A floor robot's left wheel hangs on a swing arm; this cover encloses both and limits the swing. From the floor under the robot's centre, x left, y forward: it stands at z 22.5 over 2.3 screw holes at (78.5, 57), (100, −56.2), (112, −56.2), below a deck at z 67.2. The gritty 65 tyre, 17 wide, centres on (104, −15, 32.5). The arm fills x 113.5 to 127.5 and pivots at y 45, z 26; its raised top must stop at y −13, z 54, under 3 N. Its motor, 24.4 across, reaches x 78 at y 34, z 42. A 3.6 peg on the arm, reaching from x 101.5 to 127.3, moves from y 37.4, z 62 to y 25.6, z 57.2 as the wheel drops 20°; there it must stop and press a microswitch. A 6.5 spring at x 120.5 pulls the peg toward y −14.5 with 8.4 N. The pivot pin's loose head ends at x 132. Two lugs carry the pin, at x 91.2 to 94.4 and 127.8 to 131, y 40.5 to 51, up to z 30. Yearly: 100,000.

Stops, spring anchor and switch seat all belong to one swing, so one moulding holds them in place. It is flame-retardant PC-ABS, since a motor runs inside, with walls of 2 and a roof of 1.6.

A slot 7.4 wide in the roof lets the spring be hooked on from above. Its rear hook holds a 3 mm bar between two cheeks up to 7.2 apart; 8.4 × 7.2/4 over a section modulus of 2.65 mm³ is 5.7 MPa. The same cheeks reach down to z 54 and stop the raised arm.

A rib with its face at y 23.7 catches the peg when the wheel hangs, and the switch's two bosses stand beside it.

The tyre's top is only 0.5 under the roof, so I open the roof there by 19 by 24 for grit. The ceiling drops to z 55.4 over the motor. A tab about 0.5 outboard of the pin's head keeps the pin in without a clip.

CAD program (CadQuery, mm):

```python
"""Wheel housing left. Here x points right: it is drawn as the right housing, then mirrored to negative x."""

import math
import cadquery as cq

SIDES = (1, -1)  # right, left


def polar(radius, angle, centre=(0, 0)):
    return centre[0] + radius * math.cos(math.radians(angle)), centre[1] + radius * math.sin(math.radians(angle))


def heading(a, b):
    return math.degrees(math.atan2(b[1] - a[1], b[0] - a[0]))


WALL, THIN, DRAFT, STEEP, CORED = 2, 1.6, 1, 0.7, 0.55  # drafts: usual, of deep walls, of core pins
CLEAR = 3.2
TRACK = 208
WHEEL_D = 65
WHEEL_W = 17
CASE_X = TRACK / 2 + WHEEL_W / 2 + 1
AXLE, PIVOT, DROP = (-15, WHEEL_D / 2), (45, 26), 20
SPRING_PEG, PEG_D, SPRING_X, SPRING_BAR, BAR_D, SPRING_SLOT = (37.4, 62), 3.6, 120.5, -13, 3, 7.4
PEG_DOWN = polar(math.dist(PIVOT, SPRING_PEG), heading(PIVOT, SPRING_PEG) + DROP, PIVOT)  # with the wheel hanging
WELL = (93, 128.5, -49.5, 50.3)  # the room of wheel and arm
MOTOR_BAY = (75.2, 16.8, 55.4)  # its inner end, its back and its ceiling
CURB_Z, HOUSING_Z, ARM_TOP, LEAD_WINDOW = 22.5, 65.5, 54, (83.5, 44.5)
HOUSING_SCREWS = [(78.5, 57), (100, -56.2), (112, -56.2)]
PIN_HEAD_X = 131  # the arm's pin slips in from outboard, and a tab of the housing keeps it there
SWITCH_POSTS = [(-4.15, -3.6), (4.15, -3.6)]
SWITCH_POST = 2.6
SWITCH_SPARE = 0.25
LIFT_SWITCH, LIFT_SWITCH_Z = (103.5, PEG_DOWN[0] - PEG_D / 2 - SWITCH_SPARE), 60.2


def outline(*corners):
    """A polygon; a third number rounds that corner."""
    points = [corner[:2] for corner in corners]
    sketch = cq.Sketch().polygon(points + points[:1])
    for x, y, radius in [corner for corner in corners if len(corner) > 2 and corner[2]]:
        sketch = sketch.reset().vertices(cq.selectors.NearestToPointSelector((x, y, 0))).fillet(radius)
    return sketch.reset()


def rect(x0, x1, y0, y1, radius=0):
    (x0, x1), (y0, y1) = sorted((x0, x1)), sorted((y0, y1))
    return outline((x0, y0, radius), (x1, y0, radius), (x1, y1, radius), (x0, y1, radius))


def around(at, width, length, radius=0):
    return rect(at[0] - width / 2, at[0] + width / 2, at[1] - length / 2, at[1] + length / 2, radius)


def grown(box, by):
    return box[0] - by, box[1] + by, box[2] - by, box[3] + by


def prism(sketch, z0, z1, draft=0):
    """Extrudes a sketch from z0 up or down to z1; it narrows by the draft as it goes."""
    solid = cq.Workplane("XY").placeSketch(sketch).extrude(abs(z1 - z0), taper=draft)
    if z1 < z0:
        solid = solid.mirror("XY")
    return solid.translate((0, 0, z0))


def spin(points, *corners):
    """Revolves an outline in (r, z) about the vertical through each point."""
    solid = cq.Workplane("XZ").polyline(corners).close().revolve(360, (0, 0), (0, 1)).val()
    return cq.Workplane("XY").pushPoints(points).eachpoint(lambda loc: solid.moved(loc), True).combine()


def posts(points, diameter, z0, z1, draft=DRAFT):
    """Round posts from z0 to z1, of that diameter at z1."""
    root = diameter / 2 + abs(z1 - z0) * math.tan(math.radians(draft))
    return spin(points, (0, z0), (root, z0), (diameter / 2, z1), (0, z1))


def holes(points, diameter, z0, z1, lead=0, draft=0):
    """Holes from z0 to z1, of that diameter halfway, with a lead-in chamfer at z0."""
    wide, narrow = (diameter / 2 + side * abs(z1 - z0) / 2 * math.tan(math.radians(draft)) for side in SIDES)
    mouth = [(wide + lead, z0), (wide, z0 + math.copysign(lead, z1 - z0))] if lead else [(wide, z0)]
    return spin(points, (0, z0), *mouth, (narrow, z1), (0, z1))


def well_plan(grow=0):
    """The right wheel housing's room: wheel and arm, with the motor's bay inboard."""
    x0, x1, y0, y1 = grown(WELL, grow)
    bay_x, bay_y, r = MOTOR_BAY[0] - grow, MOTOR_BAY[1] - grow, 1.5 + grow
    return outline((x0, y0, r), (x1, y0, r), (x1, y1, r), (bay_x, y1, r), (bay_x, bay_y, r), (x0, bay_y, 3 - grow))


def switch_seats(body, at, root, face):
    """Adds two bosses that take a microswitch's posts."""
    points = [(at[0] + x, at[1] + y) for x, y in SWITCH_POSTS]
    return (
        body
        .union(posts(points, SWITCH_POST + 2.6, root, face))
        .cut(holes(points, SWITCH_POST + 0.1, face, root, 0.3, CORED))
    )


def housing_room():
    return (
        prism(well_plan(), CURB_Z, HOUSING_Z, STEEP)
        .cut(prism(rect(60, WELL[0] + 0.7, 0, 60), HOUSING_Z + 1, MOTOR_BAY[2], STEEP))
        .union(prism(rect(WELL[1] - 2, PIN_HEAD_X + 1.5, PIVOT[0] - 5.2, WELL[3] + 3), CURB_Z, PIVOT[1] + 4.4, DRAFT))  # clear of the pin's head and lugs
        .union(prism(rect(PIN_HEAD_X, PIN_HEAD_X + 5, PIVOT[0] - 4, PIVOT[0] + 4), CURB_Z, PIVOT[1] - 1.5, DRAFT))
        .union(prism(rect(WELL[0] - 2.4, WELL[0] + 2, WELL[3] - 1, WELL[3] + 3), CURB_Z, PIVOT[1] + 4.4, DRAFT))
    )


ROOF_Z, SWITCH_LEAD = HOUSING_Z + THIN, (WELL[0] - 0.6, 9.5)


def spring_slot():
    """The opening in the roof through which the spring is hooked on; the deck covers it."""
    return prism(rect(SPRING_X - SPRING_SLOT / 2, SPRING_X + SPRING_SLOT / 2, SPRING_BAR - 9, SPRING_PEG[0] + 7, 1), ROOF_Z, SPRING_PEG[1], DRAFT)


def drop_stop():
    face, foot = PEG_DOWN[0] - PEG_D / 2 - 0.02, PEG_DOWN[1] - 2
    profile = (
        cq.Workplane("YZ", origin=(CASE_X - 4, 0, 0))
        .polyline([(face + 1, foot), (face + 1, HOUSING_Z), (face - 21, HOUSING_Z), (face - 8, foot)])
        .close()
        .extrude(4)
    )
    return prism(rect(CASE_X - 2.6, CASE_X - 0.4, face - 22, face), HOUSING_Z, foot, 0.5).intersect(profile)


def wheel_housing():
    body = prism(well_plan(WALL), CURB_Z, ROOF_Z, STEEP)
    body = body.cut(prism(rect(60, WELL[0] + 0.7 - WALL, 0, 60), ROOF_Z + 1, MOTOR_BAY[2] + THIN, STEEP))
    for x, y in HOUSING_SCREWS:
        body = body.union(
            cq.Workplane("XY", origin=(x, y - math.copysign(1, y), CURB_Z)).slot2D(9.4, 7.4, 90).extrude(WALL)
        )
    body = body.union(prism(rect(WELL[1], PIN_HEAD_X + 3.2, PIVOT[0] - 2.6, PIVOT[0] + 2.6), CURB_Z, PIVOT[1] + 6.2, DRAFT))  # tab over the pin's head
    body = body.cut(housing_room())
    # Two cheeks that the raised arm rests against, and between them the bar for the spring's hook
    for side in SIDES:
        body = body.union(prism(rect(SPRING_X + side * 3.45, SPRING_X + side * 5.6, SPRING_BAR - 4, SPRING_BAR + 4), HOUSING_Z, ARM_TOP, 0.5))
    body = body.cut(spring_slot())
    body = body.union(
        cq.Workplane("YZ", origin=(SPRING_X - 4.5, SPRING_BAR, SPRING_PEG[1])).circle(BAR_D / 2).extrude(9)
    )
    body = body.cut(prism(around((TRACK / 2, AXLE[0]), WHEEL_W + 2, 24, 2), HOUSING_Z, ROOF_Z))  # room for grit on the tread
    # The rib that stops the hanging arm, the lift switch beside it, and ways for the plugs of switch and motor
    body = body.union(drop_stop())
    body = switch_seats(body, LIFT_SWITCH, HOUSING_Z, LIFT_SWITCH_Z)
    body = body.cut(prism(around(SWITCH_LEAD, 7, 6), ROOF_Z, SPRING_PEG[1] - 4, DRAFT))
    body = body.cut(prism(around(LEAD_WINDOW, 14, 8, 1.5), MOTOR_BAY[2], MOTOR_BAY[2] + THIN))
    return body.cut(holes(HOUSING_SCREWS, CLEAR, CURB_Z, CURB_Z + WALL))


result = wheel_housing().mirror("YZ")
```
